When the right head of a two-head 3D printer is parked, a spring blade closes its nozzle, and this bracket holds the blade under the end plate of the moving beam. Measure x outward and y rearward from the parked nozzle, and z from the plate's underside. The plate has M3 threads at (32.5, 31) and (50, 31), and M5 studs with nuts, 8 mm across flats, stick out 6 mm below it at (34.6, 19.5) and (49, 19.5). The blade is 0.5 mm thick with a 2 mm inner bend: its 9 mm wide leg lies against a face at x = 40, centred on y = 0, and its ear against a face at y = -6.5, with an M3 screw at x = 33, z = -4.5. It must slide up and down for setting without turning, under less than 1 N. The head with its wires reaches x = 25.5, and frame posts pass at x = 60. 100 brackets a year.

Two faces at right angles guide the blade. Its leg lies on one and its ear on the other, so it can slide in height but not turn. The corner between them has a 2.2 mm radius, which clears the blade's 2 mm bend. Beside the leg the block steps back to y = 7, which is 2.5 mm behind the strip. The inner corner there has the same 2.2 mm radius, and it starts 0.3 mm behind the strip, so the leg still lies flat.

The block is 9 mm high and runs from x = 27 to 58, between the head and the posts. Two 10.4 mm holes go right through round the nuts, so the top lies flat on the plate. They leave a 4 mm web between them.

Two M3 screws from below hold it, with their heads sunk 3 mm and 6 mm of material under them. A heat-set M3 insert takes the blade's screw, since this one is loosened for every setting.

The load is tiny, so PA12 printed in powder does, with no tool to pay for.

The model, in CadQuery:

```python
"""Right ooze bracket. The parked nozzle is at x = 210, y = -37.5 here, and the plate's underside at z = -33."""

import cadquery as cq

CLEAR = {2.2: 2.7, 2.5: 2.9, 2.9: 3.4, 3: 3.4, 4: 4.5, 5: 5.5, 6: 6.6}     # clearance holes, ISO 273 medium
INSERT_L = {3: 4, 4: 6, 5: 6, 6: 8}             # heat-set inserts, in a hole of d + 1
BEAM_Z = -29
PLATE_T = 4
BELT_T = 1.4
IDLER_D = 13
IDLER_R = (IDLER_D + BELT_T) / 2
OUTER_X = 259
INNER_X = OUTER_X - 2 * IDLER_R
JOINER_POSTS = [(OUTER_X, -18), (INNER_X, -18)]
NOZZLE_Y = -37.5
BLADE_W = 9
BLADE_R = 2
BLADE_X = 250
BLADE_SCREW = (243, -37.5)
BLADE_EAR = (238, 12)
BLADE_EAR_Y, OOZE_BRACKET_H, OOZE_SCREWS, OOZE_GRIP = NOZZLE_Y - BLADE_W / 2 - BLADE_R, 9, [(242.5, -6.5), (260, -6.5)], 6


def make_right_ooze_bracket():
    top, inner = BEAM_Z - PLATE_T, BLADE_EAR[0] - 1
    step = NOZZLE_Y + BLADE_W / 2 + 2.5
    return (
        cq.Workplane("XY", origin=(0, 0, top - OOZE_BRACKET_H))
        .polyline([(inner, BLADE_EAR_Y), (BLADE_X, BLADE_EAR_Y), (BLADE_X, step), (268, step), (268, -1), (inner, -1)])
        .close()
        .extrude(OOZE_BRACKET_H)
        .edges("|Z")
        .fillet(BLADE_R + 0.2)
        .pushPoints(JOINER_POSTS)
        .circle(10.4 / 2)
        .cutBlind(OOZE_BRACKET_H)      # room for the jam nuts
        .pushPoints(OOZE_SCREWS)
        .circle(CLEAR[3] / 2)
        .cutBlind(OOZE_BRACKET_H)
        .pushPoints(OOZE_SCREWS)
        .circle(6.2 / 2)
        .cutBlind(OOZE_BRACKET_H - OOZE_GRIP)
        .copyWorkplane(cq.Workplane("XZ", origin=(0, BLADE_EAR_Y, 0)))
        .pushPoints([BLADE_SCREW])
        .cboreHole(CLEAR[3], 4, INSERT_L[3], depth=INSERT_L[3] + 3)
    )


result = make_right_ooze_bracket()
```
